Design the floor for one half of a crane-borne deck, 1,570 mm long and 1,700 wide; the other half meets it on the centre line. From the deck's centre (x forward, y outward) it runs from x = −740 to 830. It lies on beams centred at x = −534, −149 and 683, each tapped M8 at y = 90, 350, 595 and 808. Round pads of 176 mm, welded on the beams at (683, 222), (−149, 702) and (−534, 480), carry a machine's feet and rise through the floor. A trim strip 25 mm wide lies along the outer edge, held by M8 screws every 300 mm from x = −705. A fitter of 100 kg may stand anywhere. It is used outdoors, and four halves are made a year.

The feet stand on their own pads, so this floor carries only people. The pads pass through 184 mm holes with 4 mm to spare all round, and no machine load reaches the plate.

The widest span is 832 mm between beam centres. If a strip 300 mm wide carries the fitter alone, 8 mm of S355 sees 1,000 N × 832 / 4 / 3,200 mm³ = 65 MPa. The same 8 mm gives thread for the trim's M8 screws, so no nuts are needed below.

A half weighs about 79 kg, which a hoist sets down easily. I keep it flat and free of countersinks, so the other half is the same piece turned over. Each stops 0.5 mm short of the centre line. Twelve 9 mm holes take the screws into the beams. They leave an M8 only 0.5 mm of play each way, and welding can shift a beam by more, so I ask the beams' designer to leave these holes until the beams are welded. The two halves are then laid on them as the template, and all 24 holes are marked through the 9 mm ones, drilled 6.8 mm and tapped M8. The plate is laser cut, its edges are broken by 0.4 mm by hand, and it is painted. Plain paint is slippery in the rain, so the face that lies uppermost gets a non-slip top coat, with grit scattered into it while it is wet. On the other half that is the opposite face, so two of the year's four are gritted on one face and two on the other. The 25 mm under the trim strip and a 20 mm circle round each 9 mm hole are masked from the grit, so that strip and screw heads lie flat, and the trim's threads are plugged against paint.

The model, in build123d:

```python
"""Deck plate. One half; the other is the same, turned over."""

import math
from build123d import *

def sin(degrees):
    return math.sin(math.radians(degrees))


def cos(degrees):
    return math.cos(math.radians(degrees))


def polar(radius, angle):
    return radius * cos(angle), radius * sin(angle)


CLEARANCE = {3: 3.4, 4: 4.5, 5: 5.5, 6: 6.6, 8: 9, 10: 11, 12: 13.5, 16: 17.5, 20: 22}
EDGE_BREAK = 0.4  # made by hand on the plates that fit neither mill nor router
BASE_R = 718
BASE_SPREAD = 18
DECK_T = 8
DECK_X, DECK_HALF, REAR_BEAM_X, DECK_SCREWS_Y = (-740, 830), 850, -800, (90, 350, 595, 808)
DECK_STRIP, DECK_STRIP_SCREWS = (25, 6), range(-705, 800, 300)
DECK_PAD_D = 176


def outline(points, rounded=True):
    """A face through corners (x, y); a third number rounds that corner, or chamfers it."""
    edges, path = [], []
    for before, here, after in zip([points[-1], *points], points, [*points[1:], points[0]]):
        corner = Vector(*here[:2])
        back, on = (Vector(*before[:2]) - corner).normalized(), (Vector(*after[:2]) - corner).normalized()
        size = here[2] if len(here) > 2 else 0
        half = back.get_angle(on) / 2
        reach = size * cos(half) / sin(half) if rounded else size
        middle = corner + (back + on).normalized() * (size / sin(half) - size) if size and rounded else None
        path.append((corner + back * reach, middle, corner + on * reach))
    for (start, middle, end), following in zip(path, [*path[1:], path[0]]):
        if (end - start).length > 1e-6:
            edges.append(Edge.make_line(start, end) if middle is None else Edge.make_three_point_arc(start, middle, end))
        if (following[0] - end).length > 1e-6:
            edges.append(Edge.make_line(end, following[0]))
    face = Face(Wire(edges))
    return face if face.normal_at().Z > 0 else -face


def plate(face, thickness, holes=(), windows=(), edge=0):
    """A flat piece from z = 0 up; holes are (diameter, places). edge: a chamfer round outline and windows, on both faces."""
    with BuildPart() as piece:
        with BuildSketch():
            add(face)
            for window in windows:
                add(window, mode=Mode.SUBTRACT)
            for d, places in holes:
                with Locations(*places):
                    Circle(d / 2, mode=Mode.SUBTRACT)
        extrude(amount=thickness)
        if edge:
            chamfer([rim for side in piece.faces().filter_by(Axis.Z) for rim in side.edges() if not rim.is_closed], edge)
    return piece.part


def foot_places():
    return [polar(BASE_R, 120 * ((k + 1) // 2) + (1, -1)[k % 2] * BASE_SPREAD) for k in range(6)]


BEAMS_X = (REAR_BEAM_X, *sorted({round(x) for x, _ in foot_places()}))  # a rear one, which lies behind this plate, then one under each two feet
DECK_SCREWS, STRIP_Y = [(x, y) for x in BEAMS_X[1:] for y in DECK_SCREWS_Y], DECK_HALF - DECK_STRIP[0] / 2

shape = outline([(DECK_X[0], 0.5), (DECK_X[1], 0.5), (DECK_X[1], DECK_HALF, 10), (DECK_X[0], DECK_HALF, 10)])

# Painted, with grit in the top coat of the upper face: z = DECK_T here, z = 0 on the half that is turned over
result = plate(shape, DECK_T, [(DECK_PAD_D + 8, [p for p in foot_places() if p[1] > 0]), (CLEARANCE[8], DECK_SCREWS), (8, [(x, STRIP_Y) for x in DECK_STRIP_SCREWS])], edge=EDGE_BREAK)
```
